Depths are from the outer face of a telescope's middle tube.
- Two of these hold a hydraulic cylinder inside that tube, one from each side.
- Tube wall: 12 mm, with a 40 mm bore.
- Cylinder: a blind socket of 40 mm bore, from depth 15 to 53 mm, in line with the tube's bore.
- The next tube slides past outside, 8 mm from the face.
- Load: 47 kN each across the axis, in both directions. That is half of the cylinder's 94 kN.
- It must not work loose, yet it must come out from outside when the cylinder is changed.
- Greasy and damp; 48 a year.

Only 8 mm is free outside the tube, which rules out a bolted flange. I turn a short pin with a thin head, 50 mm across and 5 mm thick, and 3 mm remains to the passing tube. The head stops it on the tube's face.

The shank is 40.05 mm, a light press in both bores. It ends at depth 49 mm, which is 4 mm short of the socket's floor, so the head always seats first. That leaves 34 mm inside the socket.

At 47 kN the shear is 44 MPa, as the puller's thread reaches through the gap between tube and cylinder, and the pressure on the 12 mm tube wall is 98 MPa. The pin is 42CrMo4, zinc plated against damp. A pressed pin with so thin a head gives a tool nothing to grip, so an M16 thread in its end, 20 mm deep, takes a puller.

The press sets the thread's size. It grips at about 90 MPa over 45 mm of shank, so with a friction of 0.12 the pin takes about 60 kN to draw. An M12 screw of class 8.8 bears only 49 kN, 11 kN too little; an M16 bears 91 kN, and costs only 3 MPa more shear in the pin.

The model, in CadQuery:

```python
"""Stage trunnion. The thread is for a puller."""

import cadquery as cq

LIGHT_PRESS = 0.05
PIN_HEAD = 5
PITCH = {3: 0.5, 8: 1.25, 10: 1.5, 12: 1.75, 16: 2, 20: 2.5, 24: 3}
MIDDLE = (228, 288, 12)  # width, height, wall
STAGE_SOCKET = 38
STAGE_PIN = 40


def turned(*points):
    """Revolves a profile of (diameter, level) about an axis."""
    return cq.Workplane("XZ").polyline([(d / 2, z) for d, z in points]).close().revolve(360, (0, 0), (0, 1))


def blind(level, d, depth):
    """Blind holes from a face; under a thread the tap drill runs three pitches deeper."""
    core, floor = d - PITCH[d], depth + 3 * PITCH[d]
    return turned(
        (0, level),
        (d, level),
        (d, level - depth),
        (core, level - depth),
        (core, level - floor),
        (0, level - floor - 0.3 * core),
    )


d, end = STAGE_PIN + LIGHT_PRESS, 1 - MIDDLE[2] - STAGE_SOCKET
result = turned(
    (0, end), (d - 2, end), (d, end + 1), (d, 0), (50, 0), (50, PIN_HEAD), (0, PIN_HEAD)
).cut(blind(PIN_HEAD, 16, 20))
```
